Design the bar that runs along one side of a performer's forearm and carries a long-fingered hand extension; 40 are needed a year. The datum is its centreline at the rear face of the hand's base block, x forwards. The hand tips 12° upwards from the forearm. In the hand's own direction, the block offers a slot 18.2 deep and 4.2 wide, two 5 mm cross rods at 12.5 and 22.5 mm, and a plate at 43 mm. Along the forearm, an 8 mm palm bar crosses at (-94, -2). A wrist mount is held by a 5.9 mm stud at (-167, 0) and 2.9 mm dowels at (-182, -5) and (-176, 4). A cuff 36 mm wide, centred on x = -357, has 2.9 mm dowels at (-365, 4) and (-349, -4). Each bar takes half of a 10 N knock, 416 mm ahead of the block's rear face. It touches skin and must be clear.

The bending is in the upright plane, so a flat bar on edge suits it: 4 mm cast acrylic, 28 mm deep, laser-cut. The edges are polished, because they meet the skin.

The bar ends at x = -375, flush with the cuff. At the front it is cut at 12°, so it sits flat on the block, and an 18 mm deep tongue turned by the same angle goes 30 mm in. That leaves 4.9 mm of material beyond the second rod's hole. At the block's face the knock gives 5 N × 416 mm = 2.1 N m on a modulus of 4 × 18² / 6 = 216 mm³, or 10 MPa. That is the plain section's stress, but the two corners where the tongue leaves the bar raise it. Left sharp, with the radius of about 0.1 mm that a laser leaves, they would do so at least 3.5 times, to 34 MPa or more. Cast acrylic breaks at about 70 MPa, so the bar would survive one knock, but repeated knocks could start a crack there. Each corner therefore has a 2 mm round relief, centred on the bar's front edge 10 mm from the tongue's centreline: its 1 mm radius brings the peak down to about 20 MPa, and the tongue stays 18 mm deep.

Holes for the rods and the palm bar have 0.2 mm of play for cement. Stud and dowel holes are reamed to 6 and 3 mm, as they locate the mount and the cuff. The rear corners are rounded to R5.

The part in build123d (millimetres):

```python
"""Rail."""

import math
from build123d import *

SLOT_PLAY = 0.2  # of a slot over its tab, and of a drilled hole over a stock rod
LEAD_IN = 0.3  # chamfer on pins, rods and holes
PEG = 3  # dowels
RAIL_T = 4
RAIL_DEPTH = 28
ROD_D = 5
ROD_XS = (12.5, 22.5)
WRIST_TILT = 12  # the hand is tipped towards its back
RAIL_LENGTH, RAIL_R = 375, 5
TONGUE_LENGTH, TONGUE_DEPTH = 30, 18
RELIEF_D = 2  # round reliefs where the tongue leaves the bar, as a sharp corner there could start a crack
CUFF_W = 36
CUFF_X, CUFF_PEGS = CUFF_W / 2 - RAIL_LENGTH, ((-8, 4), (8, -4))
BAR_D = 8
BAR_X = -94
BAR_Z = -2
BAND_X = -178
STUD_D = 6
STUD_AT = (11, 0)
DOWELS_AT = ((-4, -5), (2, 4))


def tan(angle):
    return math.tan(math.radians(angle))


def hole_rims(plate):
    """The edges of a flat plate's round holes, on both faces."""
    return [wire.edge() for face in plate.faces().filter_by(Plane.XY) for wire in face.inner_wires() if len(wire.edges()) == 1]


def rod_holes():
    with BuildSketch() as holes:
        with Locations([(x, 0) for x in ROD_XS]):
            Circle((ROD_D + SLOT_PLAY) / 2)
    return holes.sketch


half, lean = RAIL_DEPTH / 2, RAIL_DEPTH / 2 * tan(WRIST_TILT)
with BuildPart() as rail:
    with BuildSketch() as outline:
        Polygon((-RAIL_LENGTH, -half), (lean, -half), (-lean, half), (-RAIL_LENGTH, half), align=None)
        fillet(outline.vertices().group_by(Axis.X)[0], RAIL_R)
        with Locations(Rot(0, 0, WRIST_TILT)):
            with Locations((TONGUE_LENGTH, 0)):
                RectangleRounded(TONGUE_LENGTH + 2 * RAIL_R, TONGUE_DEPTH, RAIL_R, align=(Align.MAX, Align.CENTER))
            with GridLocations(0, TONGUE_DEPTH + RELIEF_D, 1, 2):
                Circle(RELIEF_D / 2, mode=Mode.SUBTRACT)
            add(rod_holes(), mode=Mode.SUBTRACT)
        with Locations((BAR_X, BAR_Z)):
            Circle((BAR_D + SLOT_PLAY) / 2, mode=Mode.SUBTRACT)
        with Locations((BAND_X, 0)):
            with Locations(STUD_AT):
                Circle(STUD_D / 2, mode=Mode.SUBTRACT)
            with Locations(DOWELS_AT):
                Circle(PEG / 2, mode=Mode.SUBTRACT)
        with Locations([(CUFF_X + x, z) for x, z in CUFF_PEGS]):
            Circle(PEG / 2, mode=Mode.SUBTRACT)
    extrude(amount=RAIL_T / 2, both=True)
    chamfer(hole_rims(rail), LEAD_IN)

result = rail.part
```
